- Gives an auger's drive a firm seat on a 4 mm sheet wall. 20 a year.
- Datum: the auger's axis and the wall's front face. The wall has a 102 hole on the axis.
- The drive adapter has a foot 150 square and 14 thick, with four 13.5 holes on a 120 square for M12 × 30 screws.
- Its nose is 100 in diameter and reaches 88 behind the foot. The nose must end flush with the hopper's inside, 68 behind the datum.
- Torque: 980 N m at most. The auger's thrust is taken elsewhere.
- Adapter and motor weigh about 20 kg and overhang forward.
- The screws must go in from the front; the back is closed by insulation.
- Room: 250 square.

The nose settles the thickness: 88 − 68 = 20 mm between wall and foot.

That is also enough for threads, which the closed back calls for. An M12 × 30 screw passes 14 of foot and holds in 16, or 1.3 diameters, without reaching the wall. At a radius of 85 the four screws share the torque at 980 / (4 × 0.085) = 2.9 kN each, which is light for M12.

The pad is 180 square with corners of 20. That leaves 15 outside the foot all round for the weld, and spreads the overhanging weight over more of the thin wall.

The centre hole is 100.5, so the nose centres the drive. I laser-cut the plate from S235, then drill and tap it before welding.

The part in build123d (millimetres):

```python
"""Motor pad."""

from build123d import *

ADAPTER_SQUARE = 120
ADAPTER_NOSE = 100
SIDES = (-1, 1)


def grid(width, height, at=(0, 0)):
    """The four corners of a hole pattern."""
    return [(at[0] + i * width / 2, at[1] + j * height / 2) for i in SIDES for j in SIDES]


def window(width, height, radius, at=(0, 0)):
    with BuildSketch() as sketch:
        with Locations(at):
            RectangleRounded(width, height, radius)
    return sketch.sketch


def plate(sketch, thickness, *holes):
    """A flat piece on z = 0; each of holes is (diameter, places)."""
    with BuildPart() as part:
        extrude(sketch, thickness, dir=(0, 0, 1))
        for diameter, places in holes:
            with Locations(*[(*p, thickness) for p in places]):
                Hole(diameter / 2)
    return part.part


result = plate(window(180, 180, 20), 20, (ADAPTER_NOSE + 0.5, [(0, 0)]), (12, grid(ADAPTER_SQUARE, ADAPTER_SQUARE)))
```
